- End piece of a drive shaft, which drives the first cross of a double cardan joint.
- Datum: the joint's tilt axis, z = 0; the shaft comes from −z.
- The ground shaft, 1.99 mm in diameter, ends at z = −5.9 mm.
- The cross block is 4.4 mm wide and 3.6 mm long, centred at z = −2.8 mm. It rocks up to 20.7° on two hardened 2 mm pins along x, which this part holds.
- Two link plates rock with the block, at y = ±2.25 to ±3.25 mm. Their ends are round, with a radius of 1.8 mm about the block's centre.
- The driven shaft's two ears, up to 7 mm across and with 0.8 mm chamfers at their tips, end at z = +1.0 mm and swing 45° about the datum.
- At full tilt this part draws back 0.46 mm.
- A standing tube ends at z = −7.5 mm, with a 5.02 mm bore. The bearing in it has its top at z = −10.7 mm.
- Torque 0.015 N m at 41,000 rpm; 400 a year.

Two ears have to hold the pins while the block rocks between them and another fork swings close by. The slot is 4.5 mm wide, 0.05 mm clear of the block on each side. It is cut 3.1 mm below the pin axis. The rocking block reaches 1.8 × cos 20.7° + 2.2 × sin 20.7° = 2.5 mm, and the link plates reach 1.8 × cos 20.7° + 3.25 × sin 20.7° = 2.8 mm, so both stay clear, the plates by 0.3 mm.

The ear tips have a 0.4 mm chamfer, which leaves 0.4 mm of wall over the pin hole at the ear's outer face; a 0.8 mm chamfer would leave less than 0.01 mm. The corner of a square-edged driven ear would dip 1.8 mm below the tilt axis at 45°, while this fork's tips lie only 1.5 mm below. The driven ears, with their own 0.8 mm chamfers, dip only 1.2 mm and clear the tips by 0.26 mm.

A 4 mm boss gives the shaft a 4 mm long press seat and still enters the tube with room all round. The fork is turned and milled from 7075 aluminium, to keep the spinning mass low. Shaft and pin seats are reamed after plating, about 0.01 mm tight: 1.98 mm for the shaft, and 1.995 mm for pins ground to m6 (2.002 to 2.008 mm). Seats 0.02 mm tight would be too much: with 1 mm of wall round the shaft and 0.8 mm round the pins, 7075-T6 begins to yield at about 0.014 mm. The shaft's seat still holds about 0.4 N m.

The part in build123d (millimetres):

```python
"""Drive fork."""

from build123d import *

SHAFT_D = 7
CORE_D = 2
CORE_PLAY = 0.01
CORE_PRESS = 0.01  # the thin walls begin to yield at about 0.014
CORE_BOSS = 4
CORE_SEAT = 4
CROSS_Z = 2.8
FORK_SLOT, FORK_DEPTH, FORK_BASE, EAR_R, EAR_ROOT = 4.5, 3.1, 0.8, 1.8, 1.5
EAR_CHAMFER = 0.4  # the tips of the two forks pass each other at full tilt; a larger chamfer would thin the wall over the pin hole
PIN_D = 2
PIN_PRESS = 0.005  # pins ground to m6 are themselves 0.002 to 0.008 over PIN_D
PIN_LEAD_IN = 0.15
FORK_FLOOR = CROSS_Z + FORK_DEPTH
FORK_TOP = FORK_FLOOR + FORK_BASE
CORE_HOLE = CORE_D - CORE_PLAY - CORE_PRESS
UP = (Align.CENTER, Align.CENTER, Align.MIN)


def fork_waste(plane):
    """What is milled off a shaft's end to leave two round ears. The plane's normal is the pin's axis, its Y points out of the shaft."""
    with BuildPart() as waste:
        with BuildSketch(plane):
            with Locations((0, -FORK_DEPTH)):
                Rectangle(2 * SHAFT_D, 2 * FORK_DEPTH, align=(Align.CENTER, Align.MIN))
            Rectangle(2 * EAR_R, FORK_DEPTH, align=(Align.CENTER, Align.MAX), mode=Mode.SUBTRACT)
            Circle(EAR_R, mode=Mode.SUBTRACT)
        extrude(amount=SHAFT_D, both=True)
        roots = [e for e in waste.edges().filter_by(GeomType.LINE) if (p := plane.to_local_coords(e.center())).Y < 0.1 - FORK_DEPTH and abs(abs(p.X) - EAR_R) < 0.01]
        fillet(roots, EAR_ROOT)
        with BuildSketch(plane):
            with Locations((0, -FORK_DEPTH)):
                Rectangle(2 * SHAFT_D, 2 * FORK_DEPTH, align=(Align.CENTER, Align.MIN))
        extrude(amount=FORK_SLOT / 2, both=True)
        with BuildSketch(plane):
            Polygon((SHAFT_D / 2, EAR_R - EAR_CHAMFER), (SHAFT_D / 2, EAR_R + EAR_CHAMFER), (SHAFT_D / 2 - 2 * EAR_CHAMFER, EAR_R + EAR_CHAMFER), align=None)
        revolve(axis=Axis.Z)
    return waste.part


BOSS_R, BOSS_CHAMFER = CORE_BOSS / 2, 0.2
FORK_NOSE = -FORK_FLOOR - CORE_SEAT
DRIVE_FORK_PROFILE = [(BOSS_R - BOSS_CHAMFER, FORK_NOSE), (BOSS_R, FORK_NOSE + BOSS_CHAMFER), (BOSS_R, -FORK_TOP), (SHAFT_D / 2, -FORK_TOP)]

waste = fork_waste(Plane(origin=(0, 0, -CROSS_Z), x_dir=(0, 1, 0), z_dir=(1, 0, 0)))
with BuildPart() as fork:
    with BuildSketch(Plane.XZ):
        Polygon((0, FORK_NOSE), *DRIVE_FORK_PROFILE, (SHAFT_D / 2, 0), (0, 0), align=None)
    revolve(axis=Axis.Z)
    add(waste, mode=Mode.SUBTRACT)
    with Locations((0, 0, FORK_NOSE)):
        Cylinder(CORE_HOLE / 2, CORE_SEAT, align=UP, mode=Mode.SUBTRACT)
        Cone(CORE_HOLE / 2 + PIN_LEAD_IN, CORE_HOLE / 2, PIN_LEAD_IN, align=UP, mode=Mode.SUBTRACT)
    with Locations((0, 0, -CROSS_Z)):
        Cylinder((PIN_D - PIN_PRESS) / 2, 2 * SHAFT_D, rotation=(0, 90, 0), mode=Mode.SUBTRACT)

result = fork.part
```
